The last piece of a small robot arm carries the tool on a standard ISO 9409-1-50-4-M6 face. It sits on a round body 88 mm across; from that joint plane, the tool face may stand up to 35 mm out. The body offers a 68 mm bore, four M4 threads on a 77 mm circle at 22.5° and every 90° on, and a 4 mm dowel on the same circle at 0°, 4 mm high.

A coil of cable inside takes 57 mm across and rises 12.5 mm above the plane. On the side, an M8 panel socket goes in at -90°, 8 mm up; a hand grip needs an M3 thread at 135°, 9 mm up, and a hole for its 2.4 mm lead, 3 mm up. The joint can give 37 N m, and a plug pushes 100 N sideways, 39 mm beyond the tool face. Yearly need: 100.

The standard fixes the tool side: a 63 mm boss, a 31.5 mm recess 6 mm deep, four M6 on 50 mm and a 6 mm dowel hole. The rest is turned round it from 6061-T6, so that recess and rear spigot run true to each other.

Behind the face a pocket of 60 mm reaches 13 mm past the joint plane and takes the cable coil. That sets the height. The M6 threads are 9 mm deep, and their drill stops about 1 mm short of the pocket with the tool face 29 mm out.

Four M4 screws clamp the flange from the front, in counterbores outside the boss, with their heads 0.5 mm under the surface. At 3 kN each they hold 4 x 3,000 x 0.15 x 0.0385 = 69 N m by friction, against the joint's 37. The 67.98 mm spigot centres the flange and the dowel sets its angle. The side wall is 14 mm thick, which gives socket and grip screw enough thread.

CAD program (OpenSCAD, mm):

```openscad
// Tool flange. z points out of the tool face, which lies at z = 107; the joint plane lies at z = 78.

$fn = 96;
eps = 0.01;

FLANGE_DROP = 107;
M4_CLEAR = 4.5;
M6_PITCH = 1;
M6_CORE = 5;
RUN_OUT = 5;  // pitches that a blind hole is drilled past its thread
EDGE = 0.4;  // lead-in chamfer
SLIP = 0.02;  // off a pilot's diameter
DOWEL_SLIP = 0.02;

// the dowel that clocks a screwed flange: it goes so deep into each side
CLOCK_D = 4;
CLOCK_DEEP = 4;

FLANGE_D = 88;
FLANGE_JOINT = 78;
FLANGE_SHOULDER = 98;
FLANGE_SPIGOT = 68;
FLANGE_POCKET = 60;
FLANGE_POCKET_END = 91;
FLANGE_SCREWS = 77;
FLANGE_HEAD_AT = 93.5;
FLANGE_ANGLES = [for (k = [0:3]) 22.5 + 90 * k];

// ISO 9409-1-50-4-M6
TOOL_D = 63;
TOOL_RECESS = 31.5;
TOOL_DEEP = 6;
TOOL_CIRCLE = 50;
TOOL_DOWEL = 6;
TOOL_ANGLES = [45:90:315];

// M8 socket for a hand
PORT_AT = 86;
PORT_ANGLE = -90;

GRIP_ANGLE = 135;
GRIP_SCREW = 87;
GRIP_LEAD = 81;

// Children on a circle, at the given angles
module ring_of(d, angles) {
    for (a = angles)
        translate([d / 2 * cos(a), d / 2 * sin(a), 0])
            children();
}

module pin(d, low, high) {
    translate([0, 0, low])
        cylinder(d = d, h = high - low);
}

// A blind tapped hole from z = 0 down, with the tap drill's run-out and point.
module tapped(size, pitch, core, thread) {
    deep = thread + RUN_OUT * pitch;
    r = core / 2;
    rotate_extrude()
        polygon([
            [0, eps], [size / 2, eps], [size / 2, -thread], [r, -thread],
            [r, -deep], [0, -deep - r * tan(20)]
        ]);
}

// A frame on a cylinder, z outward.
module radial(angle, z, r = FLANGE_D / 2) {
    rotate([0, 0, angle])
        translate([r, 0, z])
            rotate([0, 90, 0])
                children();
}

module tool_flange_section() {
    boss = (TOOL_D - SLIP) / 2;
    rim = FLANGE_D / 2;
    spigot = (FLANGE_SPIGOT - SLIP) / 2;
    pocket = FLANGE_POCKET / 2;
    bore = 20 / 2;
    recess = TOOL_RECESS / 2;
    low = FLANGE_JOINT - 2;
    recess_end = FLANGE_DROP - TOOL_DEEP;
    polygon([
        // outside, from the tool face down
        [boss - EDGE, FLANGE_DROP], [boss, FLANGE_DROP - EDGE],
        [boss, FLANGE_SHOULDER],
        [rim - EDGE, FLANGE_SHOULDER], [rim, FLANGE_SHOULDER - EDGE],
        [rim, FLANGE_JOINT + EDGE], [rim - EDGE, FLANGE_JOINT],
        [spigot, FLANGE_JOINT],
        [spigot, low + EDGE], [spigot - EDGE, low],
        // inside, back up
        [pocket + EDGE, low], [pocket, low + EDGE],
        [pocket, FLANGE_POCKET_END],
        [bore + EDGE, FLANGE_POCKET_END], [bore, FLANGE_POCKET_END + EDGE],
        [bore, recess_end - EDGE], [bore + EDGE, recess_end],
        [recess, recess_end],
        [recess, FLANGE_DROP - EDGE], [recess + EDGE, FLANGE_DROP]
    ]);
}

module flange() {
    difference() {
        rotate_extrude($fn = 192)
            tool_flange_section();

        translate([0, 0, FLANGE_DROP]) {
            ring_of(TOOL_CIRCLE, TOOL_ANGLES)
                tapped(6, M6_PITCH, M6_CORE, 9);
            translate([TOOL_CIRCLE / 2, 0, 0])
                pin(TOOL_DOWEL, -7, eps);
        }

        translate([FLANGE_SCREWS / 2, 0, FLANGE_JOINT])
            pin(CLOCK_D + DOWEL_SLIP, -eps, CLOCK_DEEP + 1);

        ring_of(FLANGE_SCREWS, FLANGE_ANGLES) {
            pin(M4_CLEAR, FLANGE_JOINT - eps, FLANGE_HEAD_AT + eps);
            pin(8, FLANGE_HEAD_AT, FLANGE_SHOULDER + eps);
        }

        radial(PORT_ANGLE, PORT_AT) pin(8, -17.5, 1);
        radial(GRIP_ANGLE, GRIP_SCREW) pin(3, -17.5, 1);
        radial(GRIP_ANGLE, GRIP_LEAD) pin(3.4, -17.5, 1);
    }
}

flange();
```
